A robot vacuum's left wheel hangs on a swinging gearbox. Design the outer half of its case.

Datum: swing axis; x toward the wheel, z outward. The inner half ends at z 7.5 with a lip 0.8 high, 0.9 to 1.6 mm inside its edge. That edge is arcs of radius 13, 14.7, 18.2 and 19.2 about (0, 0), (13.95, 5.5), (32.65, 0) and (54, 0). Gears reach to 2.2 mm inside that edge, up to z 11.8; the output gear, at x 54, ends at 7.5 and must not walk out. Two 2 mm pins on the middle axes end at z 14. Screws, 2.2 mm: (64.5, 18.5), (23, 19.5), (−15.4, 3.2).

The housing's wall starts at z 16.4 and has an 8.3 mm hole on the swing axis for the outer pivot, which sees up to 25 N. A housing rib 19.2 mm from the wheel's axle takes up to 12 N from the wheel through this half. Greased inside, hair outside; 100,000 yearly.

The pivot turns dry in its hole and the gears run in grease, so acetal suits both. It is injection moulded.

The walls follow the gears in four arcs, 1.6 mm thick, under a 1.7 mm roof. A step at the seam takes the inner half's lip, which keeps grease in and hair out. The largest arc stands directly on the housing's rib, so the wheel's load goes into a wall and not into the roof.

Two bosses hold the ends of the gear pins over 2 mm, so the pins are supported at both ends. A ring under the roof stops 0.3 mm above the output gear and keeps it in place.

The pivot is moulded on, 8 mm across and cored to 4.4 mm to avoid a sink mark. With 25 N acting 1.5 mm from its shoulder it sees under 1 MPa. The 12 mm shoulder leaves 0.3 mm of end play. Screw heads sink into counterbores.

CAD program (build123d, mm):

```python
"""Left arm cover."""

import math
from functools import cache
from build123d import *

def polar(r, angle, centre=(0, 0)):
    return (centre[0] + r * math.cos(math.radians(angle)), centre[1] + r * math.sin(math.radians(angle)))


def elbow(a, ra, b, rb, side):
    """The point that lies ra from a and rb from b."""
    d = math.dist(a, b)
    return polar(ra, heading(a, b) + side * math.degrees(math.acos((ra * ra + d * d - rb * rb) / (2 * ra * d))), a)


def heading(a, b):
    return math.degrees(math.atan2(b[1] - a[1], b[0] - a[0]))


def centres(module, *teeth):
    return module * sum(teeth) / 2


DRAFT = 1.0
DEEP_DRAFT = 0.6
SMALL_CLEAR = 2.4
STAGES = [(0.5, 12, 48), (0.6, 13, 52), (0.7, 14, 47)]
GEAR_PIN_D = 2
CASE_WALL, LAYER_1, LAYER_2, CASE_SEAM, CASE_ROOF, CASE_H = 1.6, (3.0, 7.5), (7.8, 11.8), 7.5, 13.6, 15.3
CASE_RADII = (13, 14.7, 18.2, 19.2)  # round motor, first, second and output gear
ARM_L = 54
ARM_Y = 126.7
SECOND_AT = (ARM_L - centres(*STAGES[2]), 0)
ARM_AXES = [(0, 0), elbow((0, 0), centres(*STAGES[0]), SECOND_AT, centres(*STAGES[1]), -1), SECOND_AT, (ARM_L, 0)]
ARM_SCREWS, ARM_SEAT = [(64.5, -18.5), (23, -19.5), (-15.4, -3.2)], 11.5
TRUNNION_D = 8
WELL = (-71.5, 45, 104, 145.5)


def discs(d, *points):
    with BuildSketch() as s:
        with Locations(*[p[:2] for p in points or [(0, 0)]]):
            Circle(d / 2)
    return s.sketch


def slot(a, b, width):
    with BuildSketch() as s:
        with Locations(((a[0] + b[0]) / 2, (a[1] + b[1]) / 2)):
            SlotCenterToCenter(math.dist(a, b), width, rotation=heading(a, b))
    return s.sketch


def outline(points, r=0):
    """A polygon; a third number on a point is the radius of that corner, r that of the others."""
    turning = sum(a[0] * b[1] - b[0] * a[1] for a, b in zip(points, [*points[1:], points[0]]))
    with BuildSketch() as s:
        Polygon(*[p[:2] for p in (points if turning > 0 else points[::-1])], align=None)
        for p in points:
            if radius := p[2] if len(p) > 2 else r:
                fillet(s.vertices().sort_by_distance((p[0], p[1], 0))[0], radius)
    return s.sketch


def merged(*sketches):
    with BuildSketch() as s:
        for sketch in sketches:
            add(sketch)
    return s.sketch


def circles(points, radii, less=0):
    return [discs(2 * (r - less), p) for p, r in zip(points, radii)]


def lobes(points, radii, less=0):
    """The outline of a gear case: a circle round each axis."""
    return merged(*circles(points, radii, less))


SIDE = Plane.XZ  # sketches in x and z; its heights run along -y


def pad(sketch, z0, z1, draft=DRAFT, on=Plane.XY, mode=Mode.ADD):
    """Extrudes a sketch, or a list of them, from z0 to z1; with draft it narrows on the way."""
    way = on.z_dir * math.copysign(1, z1 - z0)
    start = on.offset(z0)
    solids = []
    for face in [f for s in (sketch if isinstance(sketch, list) else [sketch]) for f in s.faces()]:
        prism = extrude(face.moved(start.location), abs(z1 - z0), dir=way, mode=Mode.PRIVATE).solid()
        if draft:
            sides = [f for f in prism.faces() if abs(f.normal_at().dot(way)) < 0.5]
            prism = prism.draft(sides, Plane(start.origin, z_dir=way), draft)
        solids.append(prism)
    add(solids[0].fuse(*solids[1:]) if isinstance(sketch, list) else solids, mode=mode)


def pocket(sketch, z0, z1, draft=DRAFT, on=Plane.XY):
    """Sinks a sketch from its mouth at z0 to z1."""
    pad(sketch, z0, z1, draft, on, Mode.SUBTRACT)


def drill(d, z0, z1, *points, on=Plane.XY):
    pocket(discs(d, *points), z0, z1, 0, on)


def turn(profile, *points, mode=Mode.ADD):
    """Revolves a profile of (radius, height) about an upright axis through each point."""
    section = outline(profile).faces()[0].moved(SIDE.location)
    solid = revolve(section, Axis.Z, mode=Mode.PRIVATE).solid()
    add([solid.moved(Pos(*p[:2])) for p in points or [(0, 0)]], mode=mode)


def pilots(points, z0, z1, d, draft=0):
    lead, lean = math.copysign(0.3, z1 - z0), abs(z1 - z0) / 2 * math.tan(math.radians(draft))
    turn([(0, z0), (d / 2 + 0.3, z0), (d / 2 + lean, z0 + lead), (d / 2 - lean, z1), (0, z1)], *points, mode=Mode.SUBTRACT)


def arm_outline():
    return [*circles(ARM_AXES, CASE_RADII), discs(7, *ARM_SCREWS[:2]), slot(ARM_SCREWS[2], polar(CASE_RADII[0] - 2, heading((0, 0), ARM_SCREWS[2])), 7)]


@cache
def make_right_arm_cover():
    end = WELL[3] - ARM_Y + 0.3
    with BuildPart() as p:
        pad(arm_outline(), CASE_SEAM, CASE_H)
        pocket(circles(ARM_AXES, CASE_RADII, CASE_WALL), CASE_SEAM, CASE_ROOF)
        pocket(lobes(ARM_AXES, CASE_RADII, 0.8), CASE_SEAM, CASE_SEAM + 0.9, 0)
        pad(discs(5, *ARM_AXES[1:3]), CASE_ROOF, LAYER_2[1] + 0.2)
        pad(discs(10, ARM_AXES[3]) - discs(7.2, ARM_AXES[3]), CASE_ROOF, LAYER_1[1] + 0.3, DEEP_DRAFT)  # keeps axle and gear in
        pilots(ARM_AXES[1:3], LAYER_2[1] + 0.2, 14.2, GEAR_PIN_D + 0.05)
        turn([(0, CASE_H), (6, CASE_H), (5.9, CASE_H + 0.8), (TRUNNION_D / 2, CASE_H + 0.8), (TRUNNION_D / 2, end - 0.4), (TRUNNION_D / 2 - 0.4, end), (0, end)])
        pocket(discs(4.4), CASE_ROOF, end - CASE_WALL)
        pocket(discs(4.8, *ARM_SCREWS), CASE_H, ARM_SEAT)
        drill(SMALL_CLEAR, CASE_SEAM, ARM_SEAT, *ARM_SCREWS)
    return p.part


part = make_right_arm_cover()

with BuildPart() as p:
    add(mirror(part, Plane.XZ, mode=Mode.PRIVATE))

result = p.part
```
